A surge protector needs a rigid conductor from each bus bolt of a panelboard to a fuse inside its earthed metal box. Distances are from the outer face of the box wall, along the conductor's axis.

- Bus bolt, 5/16 or 3/8 inch, 36 mm outside. It is loosened, never removed; the unit slides on and off along the axis.
- An insulating bushing in the wall has a slot 24.4 x 2.4 mm, widened to 25.6 mm over its outermost 0.8 mm. Its front is 8.5 mm outside. The conductor goes in from outside and must keep the bushing from coming out.
- Inside, an M5 screw 18 mm from the datum clamps it on a fuse tag. The fuse's body starts at 27 mm.
- Neighbouring phases are 70 mm apart; keep 19 mm of air between them.
- Surge 100 kA, 8/20 µs. It must stand a 50 N push at its outer end during handling.
- 9,000 a year.

The bolt stays in place, so the outer end is an open fork: a slot 10 mm wide and 20 deep, which takes a 3/8 inch bolt with 0.5 mm of play. The body is 28 mm wide, which leaves 42 mm of air to the next phase.

The shank narrows to 24 mm to pass the bushing. The 2 mm step on each side makes shoulders that bear on the bushing's front. Their inner and outer corners have 0.8 mm radii, which leaves 0.4 mm of flat on each side to bear.

Copper ETP, 2 mm thick, is more than the surge needs. The fork's two prongs give 36 mm², and 100 kA warms them by less than 1 K. Bending decides the thickness: 50 N at the tip, 40.5 mm from the shoulder, gives 50 x 40.5 / 16 = 127 MPa where the shank leaves the bushing. Annealed copper would bend at that, so the strip must be half-hard (R240), which yields at 180 MPa or more.

The shank stops 1.5 mm short of the fuse's body and has a 5.5 mm hole for the M5 screw. Flat and needed 9,000 times a year, the tab suits a compound die that pierces and blanks in one stroke.

The model, in CadQuery:

```python
"""Phase tab. Its shoulders hold the bushing against the wall.
x is measured from the middle of the box: the wall's outer face is at x = -89, and outside is towards -x."""

import cadquery as cq

BOX_W = 178
CLEAR_M5 = 5.5
TAB_W, TAB_T, TAB_TIP_X, FORK_W, FORK_L = 28, 2, -138, 10, 20
SHANK_W, SHANK_R, SHOULDER_R, SHANK_END_X, TAB_SCREW_X = 24, 3, 0.8, -63.5, -71
BUSH_STEPS = ((50, 27, 2.5), (43, 20, 5), (38, 15, 8.5))  # width, height, stand-off from the wall
SHOULDER_X = -BOX_W / 2 - BUSH_STEPS[-1][2]

prong = (TAB_W - FORK_W) / 2
prong_x = TAB_TIP_X + prong / 2
prong_y = (TAB_W - prong) / 2
fork_end_x = TAB_TIP_X + FORK_L

tab = (
    cq.Workplane("XY")
    .moveTo(prong_x, TAB_W / 2)
    .lineTo(SHOULDER_X, TAB_W / 2)
    .lineTo(SHOULDER_X, SHANK_W / 2)
    .lineTo(SHANK_END_X, SHANK_W / 2)
    .lineTo(SHANK_END_X, -SHANK_W / 2)
    .lineTo(SHOULDER_X, -SHANK_W / 2)
    .lineTo(SHOULDER_X, -TAB_W / 2)
    .lineTo(prong_x, -TAB_W / 2)
    .threePointArc((TAB_TIP_X, -prong_y), (prong_x, -FORK_W / 2))
    .lineTo(fork_end_x - FORK_W / 2, -FORK_W / 2)
    .threePointArc((fork_end_x, 0), (fork_end_x - FORK_W / 2, FORK_W / 2))
    .lineTo(prong_x, FORK_W / 2)
    .threePointArc((TAB_TIP_X, prong_y), (prong_x, TAB_W / 2))
    .close()
    .extrude(TAB_T)
)
tab = tab.edges("|Z and >X").fillet(SHANK_R)
tab = (
    tab.edges("|Z")
    .edges(cq.selectors.BoxSelector((SHOULDER_X - 1, -TAB_W, -1), (SHOULDER_X + 1, TAB_W, TAB_T + 1)))
    .fillet(SHOULDER_R)
)
tab = tab.faces(">Z").workplane(origin=(TAB_SCREW_X, 0, 0)).hole(CLEAR_M5)

result = tab
```
